A folding handle works each feeder switch, and it is too short for the torque. Design the piece that lengthens its grip and slides back for stowing.

All distances run along the grip from its folding rivet. The grip is a round bar, 22.2 mm in diameter, ending at 228 mm. A 4 mm cross pin at 190 mm stands out on one side only, to 13.8 mm from the grip's axis, and is there to guide and stop your part. The handle's socket takes up the first 16 mm. Stowed, everything must end before 261 mm, where the pocket's wall is, and a spring clip for a 28 mm tube holds it at 160 mm.

The switch needs 80 N m. With the hand centred at 350 mm that is 230 N, acting in line with the pin; 260 N is the limit. Crews wear gloves, and the pocket is outdoors and damp. We build 3,000 a year.

A tube sliding on the grip gives the extra length without a loose part. Drawn S355 tube, 28.6 mm outside with a 3 mm wall, leaves 0.35 mm of play on the 22.2 mm bar and fits the spring clip. It is sawn to 206 mm, slotted on a mill, rounded at its edges and zinc plated. Saw and cutter leave the ends and the slot's edges sharp, and with the tube drawn out both lie under the glove, where they could cut it. So both ends, inside and out, and the slot's outer edge are rounded by 0.5 mm before plating. The slot's inner edge, 3 mm down, is only deburred. The rounding ends 13.8 mm from the axis, where the pin's tip is, so the pin still bears on the slot's end over its full height.

Stowed, it lies between 22 and 228 mm, clear of the socket and flush with the grip's end. The slot is 5.6 mm wide, with 150 mm between the centres of its ends. Drawn out until the pin stops it, the tube reaches 378 mm, so a hand centred at 350 mm still has tube under most of its width. About 55 mm stays on the grip to carry the bending.

The slot goes through one wall only, because the pin stands out on one side. The pull bends the tube across that slot: 230 N × (350 − 228) mm = 28 N m, and 28,000 / 1,100 mm³ = 25 MPa at the slotted section, far below yield.

The model, in FreeCAD:

```python
"""Handle sleeve. Draws out along the grip as far as its slot lets it, so that 230 N at the hand work the switch.
z = 0 is the tube's end nearest the folding rivet, 22 mm from the rivet when stowed."""

import FreeCAD as App
import Part
from FreeCAD import Vector

GRIP_L = 228
EXTENSION_D, EXTENSION_WALL, EXTENSION_L, EXTENSION_OUT, EXTENSION_SLOT = 28.575, 3, 206, 150, 5.556
HANDLE_PIN_AT = 190
EDGE_R = 0.5  # rounding of the edges that a glove meets


def slot(a, b, wide):
    """A slot in the YZ plane, its ends centred at the heights a and b."""
    r = wide / 2
    return Part.Face(Part.Wire([
        Part.Arc(Vector(0, r, b), Vector(0, 0, b + r), Vector(0, -r, b)).toShape(),
        Part.LineSegment(Vector(0, -r, b), Vector(0, -r, a)).toShape(),
        Part.Arc(Vector(0, -r, a), Vector(0, 0, a - r), Vector(0, r, a)).toShape(),
        Part.LineSegment(Vector(0, r, a), Vector(0, r, b)).toShape(),
    ]))


def under_glove(edge):
    """Whether an edge belongs to the tube's ends or to the slot's outer rim."""
    box = edge.BoundBox
    return box.ZMax < EDGE_R or box.ZMin > EXTENSION_L - EDGE_R or box.XMin > EXTENSION_D / 2 - EXTENSION_WALL


EXTENSION_STOP = HANDLE_PIN_AT - GRIP_L + EXTENSION_L
slotted = True

sleeve = Part.makeCylinder(EXTENSION_D / 2, EXTENSION_L)
sleeve = sleeve.cut(Part.makeCylinder(EXTENSION_D / 2 - EXTENSION_WALL, EXTENSION_L))
sleeve.rotate(Vector(0, 0, 0), Vector(0, 0, 1), 180)  # turns the cylinders' seams away from the slot, so that its rim can be rounded
if slotted:
    sleeve = sleeve.cut(slot(EXTENSION_STOP - EXTENSION_OUT, EXTENSION_STOP, EXTENSION_SLOT).extrude(Vector(EXTENSION_D, 0, 0)))

sleeve = sleeve.makeFillet(EDGE_R, [edge for edge in sleeve.Edges if under_glove(edge)])

result = sleeve
Part.show(result)
```
